A gearbox rides on the wheel shaft that it drives and must be kept from turning with it. This part links the gearbox to the chassis.

Requirements, with distances measured backward from the shaft's axis:

- The gearbox's rear face is at 72 mm. An 8 mm steel foot is bolted to it, from 72 to 80 mm, and the part is joined to that foot, which has a 25.2 mm hole level with the shaft's axis. It must not touch the gearbox.
- A polyurethane bush with a 25 mm bore sits in a chassis plate, from 200 to 208 mm. Its lips reach from 197 to 211 mm. The part must slide in it and never leave it.
- Wheel torque: 92 N m rated, 180 N m peak, in both directions.
- Wet grass and mud.
- 60 pieces a year.

At peak, the bush must hold 180 / 0.204 = 880 N. A plain round bar does this and can slide freely, so the gearbox isn't strained when the frame flexes.

The bush sets the diameter at 25 mm. From the foot's rear face to the middle of the bush is 124 mm, so the bar bends with 109 N m. That gives 109,000 / 1,534 = 71 MPa, low for plain S355. But it acts right beside the weld, where the swing counts and the steel's grade doesn't help: 142 MPa when peak torque reverses, 73 MPa at rated torque. The steel beside a fillet weld bears a swing of about 70 MPa for two million cycles, so the joint is good for nearly that many reversals at rated torque, but only some 200,000 at peak. This takes a fillet with a 5 mm throat, so a 7 mm leg, all round the bar on the foot's rear face, besides the weld at its front end. The weld itself bears only about 36 MPa for two million cycles, and that throat swings by 2 x 109,000 / 3,110 = 70 MPa at peak and 36 MPa at rated torque, so it lasts as long as the bar beside it.

The bar is 148 mm long. It starts at 75 mm, inside the foot and 3 mm short of its front face, so that bar and weld stay off the gearbox, and ends at 223 mm, 12 mm past the bush's lip.

Bright bar is already smooth and true enough for the bush. It is sawn, faced and given 1 mm chamfers, which lead it in without cutting the polyurethane. Zinc plating keeps rust from roughening it.

CAD program (build123d, mm):

```python
"""Torque arm. z runs backward along the bar, from its front end, 75 mm behind the wheel shaft's axis."""

from build123d import *

TORQUE_ARM_D = 25
TORQUE_ARM_L = 148


def outline(corners):
    """A polygon; a third number rounds that corner."""
    with BuildSketch() as sketch:
        Polygon(*[corner[:2] for corner in corners], align=None)
        for x, y, *radius in corners:
            if radius:
                fillet(sketch.vertices().sort_by_distance((x, y, 0))[0], radius[0])
    return sketch.sketch


def plain_shaft_profile(diameter, length):
    r = diameter / 2
    return [(0, 0), (r - 1, 0), (r, 1), (r, length - 1), (r - 1, length), (0, length)]


profile = plain_shaft_profile(TORQUE_ARM_D, TORQUE_ARM_L)

with BuildPart() as part:
    with BuildSketch(Plane.XZ):
        add(outline(profile))
    revolve(axis=Axis.Z)

result = part.part
```
